All four contact arms of a 1,000 V DC breaker must open together, and the crossbar links them while keeping the poles insulated. Its axis is the datum. Poles are 35 mm apart in chambers 30 mm wide; the walls between, 5 mm thick at the top and 5.7 mm at the bar, have open bearing slots 10.25 mm wide. In each pole an arm, 6 mm thick, which where the bar holds it reaches 5 mm above its pin's axis and 6.2 mm below, swings on a 4 mm pin, 14 mm long (21 mm in the second pole), placed 13 mm ahead of the axis. A spring, 6 mm across and 11 mm long, presses on the arm 24 mm ahead. The contact tips are 46 mm ahead and bear about 13 N each when shut. The bar turns from 23° open (26° after a trip), through first touch, to 4° beyond; each arm then yields about 5.4° against its spring. A toggle drives the bar through the second pole's pin, and its cheeks stand 14.8 mm apart astride that pole. Arcs burn close by. Production is 2,000 a year.

Because the bar joins poles at different voltages near an arc, it is pressed in BMC, which insulates and doesn't soften. The shaft is 10 mm thick. The toggle drives only the second pole, so the stretch beyond it carries two poles' torque: 2 × 13 × 46 = 1,200 N·mm, or 16 × 1,200 / (π × 10³) = 6 MPa of shear, which is low for BMC.

Each pole has a hood 14.4 mm wide, which passes between the toggle's cheeks. Its 6.6 mm slot guides the arm, and a tower above encloses the spring. The roof over the arm's heel stops it when the contacts are open; further forward the roof is 2.5 mm higher, so the arm can yield after touch.

The pin's seats are open upward in the outer half of each cheek and downward in the inner half. Together they surround the pin, yet the mould needs no slide. Two beads astride one wall locate the bar endwise.

The model, in FreeCAD:

```python
"""Crossbar. Drawn as the contacts touch. Each hood holds an arm and its spring; when open, the arm's heel bears on the hood's roof."""

import math
import FreeCAD as App
import Part
from FreeCAD import Vector

DRAFT = 0.5
POLE_PITCH = 35
CHAMBER = (30, 98)
CROSSBAR_D = 10
HOOD_W = 14.4
TOWER = 11.6
TOWER_EDGE = 2
ARM_PIVOT = 13
ARM_T = 6
ARM_H = 10  # twice the arm's height above its pin's axis
HOOD_LIP = 6
WIPE_ROOM = 2.5
CONTACT_SPRING, CONTACT_SPRING_Y = (1.1, 6, 11), 11
AXLE = 4
LINK_GAP = 0.2


def risen(wide, y0, y1, start, end):
    """A prism, centred on x = 0, that narrows from z = start to z = end with the mould's draft."""
    depth = abs(end - start)
    inset = depth * math.tan(math.radians(DRAFT))
    x, y = wide / 2, (y1 - y0) / 2
    prism = Part.makeWedge(-x, 0, -y, inset - y, inset - x, x, depth, y, y - inset, x - inset)
    turn = App.Rotation(Vector(1, 0, 0), 90 if end > start else -90)
    prism.Placement = App.Placement(Vector(0, (y0 + y1) / 2, start), turn)
    return prism


def axle_notch(way):
    """Half of an axle's seat in each cheek of a hood: open upward in the cheek's outer half, downward in its inner half. The mould needs no slide."""
    r = (AXLE + LINK_GAP) / 2
    x = HOOD_W / 2 + 1
    arc = Part.Arc(Vector(-x, ARM_PIVOT - r, 0), Vector(-x, ARM_PIVOT, -way * r), Vector(-x, ARM_PIVOT + r, 0))
    sides = Part.makePolygon([
        Vector(-x, ARM_PIVOT + r, 0),
        Vector(-x, ARM_PIVOT + r + 0.2, way * ARM_H),
        Vector(-x, ARM_PIVOT - r - 0.2, way * ARM_H),
        Vector(-x, ARM_PIVOT - r, 0),
    ])
    seat = Part.Face(Part.Wire([arc.toShape()] + sides.Edges)).extrude(Vector(2 * x, 0, 0))

    # the inner halves of the cheeks and all between them
    middle, z = (HOOD_W + ARM_T) / 4, ARM_H + 1
    lean = z * math.tan(math.radians(2 * DRAFT))
    inner = Part.Face(Part.makePolygon([
        Vector(-middle - lean, 0, -z),
        Vector(middle + lean, 0, -z),
        Vector(middle - lean, 0, z),
        Vector(-middle + lean, 0, z),
        Vector(-middle - lean, 0, -z),
    ])).extrude(Vector(0, 2 * ARM_PIVOT, 0))
    return seat.cut(inner) if way > 0 else seat.common(inner)


length = 3 * POLE_PITCH + HOOD_W - 2
bar = Part.makeCylinder(CROSSBAR_D / 2, length, Vector(-length / 2, 0, 0), Vector(1, 0, 0))
for side in (-1, 1):  # beads astride a wall
    x = POLE_PITCH + side * (POLE_PITCH - CHAMBER[0] + 4) / 2
    bar = bar.fuse(Part.makeTorus(CROSSBAR_D / 2 - 0.1, 1.4, Vector(x, 0, 0), Vector(1, 0, 0)))

tower, top = ARM_PIVOT + CONTACT_SPRING_Y, ARM_H / 2 + CONTACT_SPRING[2] + 2.5
post = risen(TOWER, tower - TOWER / 2, tower + TOWER / 2, 0, top)  # passes between the toggle's cheeks
edges = [e for e in post.Edges if e.BoundBox.ZMin > top - 0.01 and e.CenterOfMass.y < tower - 1]
post = post.makeChamfer(TOWER_EDGE, edges)  # clears the hook of the toggle's spring

hood = risen(HOOD_W, -2, tower + HOOD_LIP, 0, -ARM_H / 2 - 0.5)
hood = hood.fuse(risen(HOOD_W, -2, tower + HOOD_LIP, 0, ARM_H / 2 + 4.5))
hood = hood.fuse(post).removeSplitter()
hood = hood.cut(axle_notch(1))

half, heel = ARM_T / 2 + 0.3, CROSSBAR_D / 2 + 0.5
mouth = tower + HOOD_LIP + 1
rooms = [(heel, mouth, ARM_H / 2), (heel + 3.5, mouth, ARM_H / 2 + WIPE_ROOM), (tower - 3.5, tower + 3.5, ARM_H / 2 + CONTACT_SPRING[2])]
for start, end, roof in rooms:
    hood = hood.cut(risen(2 * half, start, end, -ARM_H / 2 - 1, roof))
hood = hood.cut(axle_notch(-1)).removeSplitter()

hoods = [hood.translated(Vector((i - 1.5) * POLE_PITCH, 0, 0)) for i in range(4)]
result = bar.multiFuse(hoods).removeSplitter()
Part.show(result)
```
